- Forearm of a toy robot, ending in a C-shaped claw that opens downward. The claw is for show and carries nothing. It should look like metal.
- 400,000 a year, two per robot; one shape must serve both arms.
- Datum: the flat underside of the elbow, on the arm's axis, arm hanging.
- The elbow has a peg 3.1 mm across and 4.5 long pointing down from the datum. A flat on it, 1.1 mm from the axis, faces along the shoulder's axis. The claw's plane must be square to that direction.
- The legs pass 6.5 mm inboard of the axis. The floor is 41.6 mm below the datum.
- Safety pull: 70 N along the arm, without the forearm coming off.

I mould rod, wrist and claw as one piece in ABS, so that the only joint is at the elbow. The socket is 3.22 mm across, 0.12 over the peg for cement, and its own flat sets the claw square without a gauge. Over about 43 mm² of joint, 70 N makes 1.6 MPa, which solvent cement on ABS should hold.

The rod is 5.7 mm thick. A long side core leaves about 1.2 mm of wall round the socket and runs on, slightly narrower, to 1.2 mm from the rod's end, so there is no thick plug to sink. The wrist's neck tapers to 2.8 mm: 70/6.2 = 11 MPa.

The claw is 10.2 mm across and 3.2 thick with a 3 mm gap and rounded tips. It ends 30 mm below the elbow, well off the floor. The mould parts in the claw's plane, and the piece is then sprayed silver with the socket masked.

The part in CadQuery (millimetres):

```python
"""Forearm. From the middle of its top."""

import cadquery as cq

WALL = 1.2  # left between the core's end and the rod's end
GLUE_GAP = 0.12  # on a diameter
LEAD_IN = 0.2
LINE_W, LINE_DEPTH = 0.4, 0.2  # panel lines
PEG_D = 3.1
PEG_FLAT = 1.1
PEG_L = 4.5
ROD_D, ROD_L, ROD_LINE = 5.7, 16.5, 2.6
WRIST_NECK_D, WRIST_DROP, WRIST_D, WRIST_L = 3.2, 19.3, 2.6, 5.2
CLAW_DROP, CLAW_D, CLAW_BORE, CLAW_T, CLAW_GAP = 24.9, 10.2, 6.4, 3.2, 3

r, neck, socket = ROD_D / 2, WRIST_NECK_D / 2, (PEG_D + GLUE_GAP) / 2

jaws = (
    cq.Workplane("YZ", origin=(-CLAW_T / 2, 0, -CLAW_DROP))
    .circle(CLAW_D / 2)
    .circle(CLAW_BORE / 2)
    .extrude(CLAW_T)
    .cut(cq.Workplane().box(2 * CLAW_T, CLAW_GAP, CLAW_D).translate((0, 0, -CLAW_DROP - CLAW_D / 2)))
    .edges("|X")
    .filter(lambda edge: edge.Center().z < -CLAW_DROP - 1)
    .fillet(0.7)
    .faces("|X")
    .edges()
    .fillet(0.5)
)

wrist = (
    cq.Workplane("YZ", origin=(-WRIST_L / 2, 0, -WRIST_DROP))
    .circle(WRIST_D / 2)
    .extrude(WRIST_L)
    .edges("%CIRCLE")
    .fillet(0.5)
)

core_end = -ROD_L + WALL
line = (
    cq.Workplane("XY", origin=(0, 0, -ROD_LINE - LINE_W / 2))
    .circle(r + LINE_DEPTH)
    .circle(r - LINE_DEPTH)
    .extrude(LINE_W)
)
rod = (
    cq.Workplane("XZ")
    .polyline([(socket + LEAD_IN, 0), (r, 0), (r, -ROD_L), (neck, -ROD_L - 1.1), (neck - 0.2, -WRIST_DROP), (0, -WRIST_DROP), (0, core_end),
               (socket - 0.2, core_end), (socket, -PEG_L), (socket, -LEAD_IN)])
    .close()
    .revolve(360, (0, 0, 0), (0, 1, 0))
    .edges(cq.selectors.NearestToPointSelector((0, 0, -ROD_L)))
    .fillet(1)
    .cut(line)
)

# the socket's flat
flat = PEG_FLAT + GLUE_GAP / 2
socket_flat = (
    cq.Workplane("XZ", origin=(0, socket, 0))
    .polyline([(socket + LEAD_IN, 0), (flat + LEAD_IN, 0), (flat, -LEAD_IN), (flat, -PEG_L), (flat - 0.2, core_end), (socket + LEAD_IN, core_end)])
    .close()
    .extrude(2 * socket)
)

result = jaws.union(wrist).union(rod).union(socket_flat)
```
